- Closes a servo's gear room, carries the shaft's upper bearing and hangs the servo in a model aircraft.
- Datum: centre of the servo's underside, y lengthwise, z up.
- Middle case joins at z 18; its tabs, 10.26×28.26 outside, stand 2 mm up inside.
- Mounting face z 20.5, cut-out 30.4×12.4 below it; holes Ø4.7 at y ±18.3, open endways through 3.1.
- Bearing Ø10, y 4.5, z 28.6–31.1, up to 90 N sideways; shaft Ø6 passes through; the arm turns above z 32.4.
- Pin tips held: Ø1.2, y −1.9, to z 30.2, 70 N; Ø0.8, y −7.7, to z 25.25. Gears end at z 28.55 and 24.1.
- Wheels turn inside: radius 4.95 at y 4.5 to z 28.45; 4.8 at y −1.9 to z 24; 4.8 at y −7.7 to z 21.05.
- Screws Ø1.2 from below at (±4.2, ±13.2), to z 23.05.
- Label 9.6×5.8, read from above.
- 0–50 °C; 50,000 a year.

The gears need height only round the shaft and the long pin, so the roof is a low deck at z 26.5 with a tower to z 30.2 over those two axes. Injection-moulded PBT-GF30 gives stiff walls of 0.8 to 0.9 mm, and the mould parts under the lugs.

A Ø11.5 cap on the tower holds the bearing. Its seat is 10.02 mm, a sliding fit, and leaves 0.74 mm of wall; it holds 1.4 mm of the bearing's width, and 90 N over 10 x 1.4 mm is only 6.4 MPa. A relief keeps the cap off the inner ring.

The long pin's blind seat ends at z 30.4, above the tower's flat top. A small dome covers it, with 0.5 mm of plastic over its middle. Both pin seats end in Ø2.3 bosses that limit how far the gears rise.

Lugs are 1.7 mm thick and 11.2 mm wide. Corner bosses have 1.0 mm pilot holes in which the screws form their thread. The label gets a recess 0.1 mm deep on the deck's sloping end.

The model, in CadQuery:

```python
"""Top case."""

import math
import cadquery as cq

LENGTH, WIDTH, HEIGHT = 30, 12, 32
CORNER, EDGE = 1.0, 0.3
DRAFT = 0.5
WALL = 0.85
ROOF = 0.9
TOP_SEAM = 18
TOP_LENGTH, TOP_WIDTH = 29.9, 11.9
ROOM_LENGTH, ROOM_WIDTH, ROOM_CORNER, ROOT = LENGTH - 2 * WALL, WIDTH - 2 * WALL, 0.4, 0.25
SHOULDER_Z, SLOPE_Y, SLOPE = 26.5, -7, 6
TOWER_D, TOWER_Z, TOWER_BLEND = 12.5, 30.2, 0.8
LOBE_D, CAP_D = 9.0, 11.5
DOME_D, DOME_H = 2.4, 0.7
MARK_Y, MARK_D, MARK_LINE, MARK_DEPTH = -4.6, 2.2, 0.25, 0.1
LUG_SPAN, LUG_WIDTH, LUG_Z, LUG_T, LUG_CORNER = 40.4, 11.2, 20.5, 1.7, 0.7
LUG_PITCH, LUG_HOLE, LUG_MOUTH = 36.6, 4.7, 3.1
LABEL_W, LABEL_L, LABEL_T, LABEL_FROM_CREASE, LABEL_MARGIN = 9.6, 5.8, 0.1, 1.1, 0.25
OUTPUT_Y, OUTPUT_CENTRES = 4.5, 6.4
GEAR_CENTRES = 5.8
MIDDLE_Y = OUTPUT_Y - OUTPUT_CENTRES
SHORT_PIN_Y = MIDDLE_Y - GEAR_CENTRES
LONG_PIN_D, LONG_PIN, SHORT_PIN_D, SHORT_PIN = 1.2, 13, 0.8, 6
PIN_PLAY = 0.01
PIN_END_PLAY = 0.2
LEAD_IN, SEAT_FLOOR, THRUST_D = 0.2, 0.3, 2.3
END_PLAY, TOP_PLAY, FLOAT_MARGIN = 0.05, 0.1, 0.1
DECK_T = 1.1
DECK_Z = TOP_SEAM - DECK_T
HOOD_CEILING = 18.95
HOOD_BOSS_Z = 20.2
LONG_PIN_Z, SHORT_PIN_Z = DECK_Z + SEAT_FLOOR, HOOD_CEILING + SEAT_FLOOR
GEAR_2_FACE = 1.45
GEAR_2_WEB = 0.8
GEAR_3_FACE = 2.65
GEAR_2_Z = HOOD_BOSS_Z + END_PLAY + GEAR_2_WEB - GEAR_2_FACE
GEAR_3_Z = GEAR_2_Z + GEAR_2_FACE + TOP_PLAY + 2 * END_PLAY + FLOAT_MARGIN
GEAR_2_TOP = GEAR_3_Z + GEAR_3_FACE + TOP_PLAY
GEAR_3_TOP = 28.55
BEARING_D = 10
BEARING_W = 2.5
BEARING_Z = 28.6
SEAT_PLAY = 0.02
OUTER_RING_BORE = 8.6
CAP_HOLE, CAP_RELIEF = 6.2, 0.1
SCREW_INSET = 1.8
SCREW_HOLE = 1.4
SCREW_PILOT = 1.0
SCREWS = [(sx * (WIDTH / 2 - SCREW_INSET), sy * (LENGTH / 2 - SCREW_INSET)) for sx in (-1, 1) for sy in (-1, 1)]
BOSS_D = 2.7


def level(z):
    return cq.Workplane("XY", origin=(0, 0, z))


def rounded(width, length, corner):
    return cq.Sketch().rect(width, length).vertices().fillet(corner)


def cone(r1, r2, height, x, y, z):
    """An upright cone with its base at z."""
    return cq.Solid.makeCone(r1, r2, height, cq.Vector(x, y, z), cq.Vector(0, 0, 1))


def mouth(d, y, z, depth=LEAD_IN):
    """The lead-in of a bore that runs up from z."""
    return cone(d / 2 + depth, d / 2 - depth, 2 * depth, 0, y, z)


def under_shoulder(below=0):
    """The space under the shoulder and the sloping label face."""
    z = SHOULDER_Z - below
    drop = (LENGTH + SLOPE_Y) * math.tan(math.radians(SLOPE))
    return (
        cq.Workplane("YZ")
        .polyline([(-LENGTH, 0), (LENGTH, 0), (LENGTH, z), (SLOPE_Y, z), (-LENGTH, z - drop)])
        .close()
        .extrude(WIDTH, both=True)
    )


def label_plane():
    """The floor of the label's recess, with its origin in the middle."""
    slope = math.radians(SLOPE)
    floor = cq.Plane(
        origin=(0, SLOPE_Y, SHOULDER_Z - LABEL_T),
        xDir=(1, 0, 0),
        normal=(0, -math.sin(slope), math.cos(slope)),
    )
    return cq.Workplane(floor).center(0, -LABEL_FROM_CREASE - LABEL_L / 2)


def top_case_room():
    """The gear room, as the core of the top case forms it."""
    ceiling, tower_ceiling = SHOULDER_Z - ROOF, TOWER_Z - ROOF
    walls = (
        level(TOP_SEAM)
        .placeSketch(rounded(ROOM_WIDTH, ROOM_LENGTH, ROOM_CORNER))
        .extrude(HEIGHT - TOP_SEAM, taper=DRAFT)
    )
    room = (
        walls.intersect(under_shoulder(ROOF))
        .edges()
        .filter(lambda e: e.BoundingBox().zmin > LUG_Z and abs(e.Center().y - SLOPE_Y) > 0.5)
        .fillet(ROOT)
    )
    # Screw bosses, cored to the ceiling
    for x, y in SCREWS:
        depth = ceiling - max(SLOPE_Y - y, 0) * math.tan(math.radians(SLOPE)) - TOP_SEAM
        room = (
            room.cut(cone(BOSS_D / 2, BOSS_D / 2 + 0.08, SHOULDER_Z - TOP_SEAM, x, y, TOP_SEAM))
            .union(cone(SCREW_HOLE / 2, SCREW_PILOT / 2 - 0.1, 0.6, x, y, TOP_SEAM))
            .union(level(TOP_SEAM).center(x, y).circle(SCREW_PILOT / 2).extrude(depth))
        )
    # Tower and lobe
    rise = tower_ceiling - ceiling + 2 * ROOT
    for y, d, edge in ((OUTPUT_Y, TOWER_D, 0), (MIDDLE_Y, LOBE_D, ROOT)):
        bell = cq.Workplane(obj=cone(d / 2 - ROOF, d / 2 - ROOF - 0.06, rise, 0, y, tower_ceiling - rise))
        if edge:
            bell = bell.edges(">Z").fillet(edge)
        room = room.union(bell)
    # Seat in which the bearing's outer ring slides, relieved over the inner ring
    shoulder = BEARING_Z + BEARING_W + TOP_PLAY
    room = (
        room.union(
            level(tower_ceiling)
            .center(0, OUTPUT_Y)
            .circle((BEARING_D + SEAT_PLAY) / 2)
            .extrude(shoulder - tower_ceiling)
        )
        .union(cone(BEARING_D / 2 + LEAD_IN, BEARING_D / 2, 2 * LEAD_IN, 0, OUTPUT_Y, tower_ceiling))
        .union(
            level(tower_ceiling)
            .center(0, OUTPUT_Y)
            .circle(OUTER_RING_BORE / 2)
            .extrude(shoulder + CAP_RELIEF - tower_ceiling)
        )
        .intersect(walls)
    )
    # Seats of the two pins
    for d, y, z, top in (
        (LONG_PIN_D, MIDDLE_Y, GEAR_3_TOP + TOP_PLAY, LONG_PIN_Z + LONG_PIN),
        (SHORT_PIN_D, SHORT_PIN_Y, GEAR_2_TOP + TOP_PLAY, SHORT_PIN_Z + SHORT_PIN),
    ):
        room = (
            room.cut(level(z).center(0, y).circle(THRUST_D / 2).extrude(2))
            .union(level(z).center(0, y).circle((d + PIN_PLAY) / 2).extrude(top + PIN_END_PLAY - z))
            .union(mouth(d, y, z))
        )
    return room


flanks = (
    level(LUG_Z)
    .placeSketch(rounded(TOP_WIDTH, TOP_LENGTH, CORNER))
    .extrude(HEIGHT - LUG_Z, taper=DRAFT)
)

rise = TOWER_Z - SHOULDER_Z + 1
output_bell, middle_bell = [
    cq.Workplane(
        obj=cone(d / 2 + rise * math.tan(math.radians(DRAFT)), d / 2, rise, 0, y, TOWER_Z - rise)
    ).rotate((0, y, 0), (0, y, 1), math.copysign(90, y))
    for y, d in ((OUTPUT_Y, TOWER_D), (MIDDLE_Y, LOBE_D))
]
tower = (
    output_bell.union(middle_bell)
    .edges()
    .filter(lambda e: abs(e.Center().x) > 1 and e.BoundingBox().zlen > 1)
    .fillet(TOWER_BLEND)
)
tower = tower.edges(">Z").fillet(EDGE).intersect(flanks)

# Shoulder with the sloping label face
case = (
    flanks.intersect(under_shoulder())
    .edges()
    .filter(lambda e: e.BoundingBox().zmin > LUG_Z + 1 and abs(e.Center().y - SLOPE_Y) > 0.1)
    .fillet(EDGE)
)
case = case.union(
    level(TOP_SEAM).placeSketch(rounded(TOP_WIDTH, TOP_LENGTH, CORNER)).extrude(LUG_Z - TOP_SEAM)
)

# Recess for the label
label = (
    label_plane()
    .rect(LABEL_W + 2 * LABEL_MARGIN - 2 * EDGE, LABEL_L + 2 * LABEL_MARGIN - 2 * EDGE)
    .offset2D(EDGE)
    .val()
)
case = case.cut(cq.Solid.extrudeLinear(label, [], cq.Vector(0, 0, 2 * LABEL_T)))

# Gear tower and bearing cap
case = case.union(tower).union(
    level(TOWER_Z - EDGE).center(0, OUTPUT_Y).circle(CAP_D / 2).extrude(HEIGHT - TOWER_Z + EDGE)
)
case = case.edges(">Z").fillet(EDGE)

# Dome over the long pin, and the ring mark
dome = (
    cq.Workplane("XZ", origin=(0, MIDDLE_Y, TOWER_Z))
    .lineTo(DOME_D / 2, 0)
    .ellipseArc(DOME_D / 2, DOME_H, 0, 90, startAtCurrent=True)
    .close()
    .revolve(360, (0, 0, 0), (0, 1, 0))
)
case = (
    case.union(dome)
    .cut(
        level(TOWER_Z)
        .center(0, MARK_Y)
        .circle(MARK_D / 2)
        .circle(MARK_D / 2 - MARK_LINE)
        .extrude(-MARK_DEPTH)
    )
    .cut(level(TOWER_Z).center(0, MARK_Y).circle(MARK_LINE).extrude(-MARK_DEPTH))
)

# Mounting lugs
lugs = (
    level(LUG_Z)
    .placeSketch(rounded(LUG_WIDTH, LUG_SPAN, LUG_CORNER))
    .extrude(LUG_T)
    .edges(">Z")
    .fillet(EDGE / 2)
    .cut(level(LUG_Z).rarray(1, LUG_PITCH, 1, 2).circle(LUG_HOLE / 2).extrude(LUG_T))
    .cut(level(LUG_Z).rarray(1, LUG_SPAN, 1, 2).rect(LUG_MOUTH, LUG_SPAN - LUG_PITCH).extrude(LUG_T))
)
case = (
    case.union(lugs)
    .cut(top_case_room())
    .cut(level(HEIGHT).center(0, OUTPUT_Y).circle(CAP_HOLE / 2).extrude(-ROOF))
)

result = case
```
